Two small gearmotors lie end to end across a rover's tail, in an open cradle 12.3 mm wide. Dry grit must not get in along their shafts, and the motors should be kept down. Design one cover for both; we need 20 a year.

Heights are from the shafts' axis, widths from the rover's middle. The gearboxes and motors are 12 mm wide and reach height 5. The gearboxes' outer faces are at ±26.5, and each gearbox is 9 mm long. Outside each face is a hull wall 2.5 mm thick, with a slot for the shaft, 4.3 mm wide and open at the top. A round bush, 4 mm across, sits at the bottom of the slot. The rover's body closes the space at height 8.5 and holds your part in. Motor leads of 0.9 mm rise near the middle and leave forward over the motors.

The body's top shuts this part in, so it needs no screws. It fills the height between gearboxes and body, less 0.15 mm.

The ends are pads 3.35 mm thick that lie on the gearboxes. Between them, over 31 mm, the cover thins to 1.2 mm, which leaves 2.15 mm above the motors for the leads.

At each end a tongue 4 mm wide drops into the shaft's slot, with 0.15 mm a side. It stops 0.3 mm above the bush, so that it closes the slot without rubbing. The tongues reach the walls' outer faces at ±29, and their tips are chamfered to find the slots.

It is printed in PETG on its upper face. Pads and tongues then grow upward and need no support.

CAD program (FreeCAD, mm):

```python
"""Motor cover. Lies on both gearboxes and fills the shafts' slots in the hull; its face toward the top on z = 0"""

import FreeCAD as App
import Part
from FreeCAD import Vector

AXLE_Z = 26.5  # the shafts' axis, above the ground
LEAD_IN = 0.4
END_PLAY = 0.3
HULL_W = 53
WALL = 2
SEAM_Z = 35
MOUNT_T = 2.5
FIT = 0.15  # play a side in pockets
COVER_T = 1.6
MOTOR_W = 12
MOTOR_H = 10
GEARBOX_L = 9
BUSH_D = 4


def centred_box(x, y, z, at=Vector(0, 0, 0)):
    """Box centred on at in x and y, standing on it in z"""
    return Part.makeBox(x, y, z, at - Vector(x / 2, y / 2, 0))


under_top = SEAM_Z - FIT
height = under_top - AXLE_Z - MOTOR_H / 2
cover = centred_box(MOTOR_W, HULL_W - 2 * FIT, height)
cover = cover.fuse(centred_box(BUSH_D, HULL_W + 2 * MOUNT_T, height))

# way for the motors' leads
cover = cover.cut(centred_box(MOTOR_W, HULL_W - 2 * (GEARBOX_L + WALL), MOTOR_H, Vector(0, 0, COVER_T - LEAD_IN)))

tab_top = under_top - AXLE_Z - BUSH_D / 2 - END_PLAY
tab_y = (HULL_W + MOUNT_T + FIT) / 2
tabs = [centred_box(BUSH_D, MOUNT_T - FIT, tab_top, Vector(0, y, 0)) for y in (-tab_y, tab_y)]
cover = cover.multiFuse(tabs).removeSplitter()

tab_edges = [
    e
    for e in cover.Edges
    if abs(e.CenterOfMass.z - tab_top) < 1e-3 and abs(abs(e.CenterOfMass.x) - BUSH_D / 2) < 1e-3
]
cover = cover.makeChamfer(LEAD_IN, tab_edges)

result = cover
Part.show(result)
```
